We need the hinge mount for a sprung castor arm under a service robot; 37 a year. Datum: the underside of the 8 mm chassis plate, on the robot's middle line.

The plate has two countersunk holes for M5, 30 mm either side of the middle. The hinge axis runs across the robot, 20 mm below the plate and straight under those holes. A 10 mm pin turns there in two bronze bushes, pressed in from either end: 12 mm outside, 9 mm long, with a flange 18 × 1 mm.

The arm is a channel that straddles the mount, 94 mm between its inner faces. Its web lies 13 mm below the axis and swings up by 7.5° behind it. The arm needs about 0.5 mm of side play. At full lift the springs pull the pin down with 300 N. Dry floors, some dust.

The job is a straight bore, a flat top and two threads, so I saw the block from 6061 flat bar, 20 × 30 mm in section, then ream and tap it. Nothing needs milling to shape.

Length: 94 less two 1 mm flanges less 0.5 of play gives 91.5 mm. One 11.98 mm bore runs right through, so both bushes line up and are pressed in by 0.02 mm. Chamfered mouths start them straight.

The block reaches 10 mm below the axis. At its rear lower edge the lifted web still clears it by nearly 2 mm.

The M5 threads are 12.5 mm deep, and each takes 150 N. Their tap drill just breaks into the bore. That does no harm, because the bushes end over 4 mm further out and the pin is 2 mm thinner than the bore.

The model, in CadQuery:

```python
"""Pivot block. The origin is its centre, 15 below the chassis plate's underside; x runs across the robot, z up."""

import cadquery as cq

PITCH = {3: 0.5, 4: 0.7, 5: 0.8, 6: 1.0, 8: 1.25}
CORE = {3: 2.5, 4: 3.3, 5: 4.2, 6: 5.0, 8: 6.8}
PRESS, LEAD_IN = 0.02, 0.5  # the bore is so much smaller than its bushes, and its mouths are chamfered so far


def pair(*spots):
    """Each spot and its mirror image across the middle."""
    return [(side * x, *rest) for x, *rest in spots for side in (1, -1)]


CHASSIS_Z = 136
AXLE_Y = 80
SWING_Y = AXLE_Y + 55
SWING_Z = 116
SWING_HALF = 50
SWING_T = 3
SWING_PLAY = 0.5
PIVOT_BUSH, PIVOT_BUSH_FLANGE = (12, 9), (18, 1)  # diameter, length
PIVOT_BOLTS = pair((30, SWING_Y))


def tapped(workplane, d, spots, depth):
    """Blind threads, with the tap drill three pitches deeper."""
    return workplane.pushPoints(spots).cboreHole(CORE[d], d, depth, depth + 3 * PITCH[d], clean=False)


def half_bore(d, z, length):
    """The bore from the middle to its mouth at +x, with the chamfer on the mouth."""
    return (
        cq.Workplane("XZ", origin=(0, 0, z))
        .polyline([
            (0, 0),
            (0, -d / 2),
            (length - LEAD_IN, -d / 2),
            (length, -d / 2 - LEAD_IN),
            (length, 0),
        ])
        .close()
        .revolve(360, (0, 0, 0), (1, 0, 0))
    )


PIVOT_BLOCK = (2 * (SWING_HALF - SWING_T - PIVOT_BUSH_FLANGE[1]) - SWING_PLAY, 20, 30)
PIVOT_BORE = PIVOT_BUSH[0] - PRESS

bore = half_bore(PIVOT_BORE, SWING_Z - CHASSIS_Z + PIVOT_BLOCK[2] / 2, PIVOT_BLOCK[0] / 2)
pivot = (
    cq.Workplane("XY")
    .box(*PIVOT_BLOCK)
    .cut(bore, clean=False)
    .cut(bore.mirror("YZ"), clean=False)
)

top = pivot.faces(">Z").workplane(origin=(0, 0, 0))
result = tapped(top, 5, [(x, 0) for x, _ in PIVOT_BOLTS], 12.5)
```
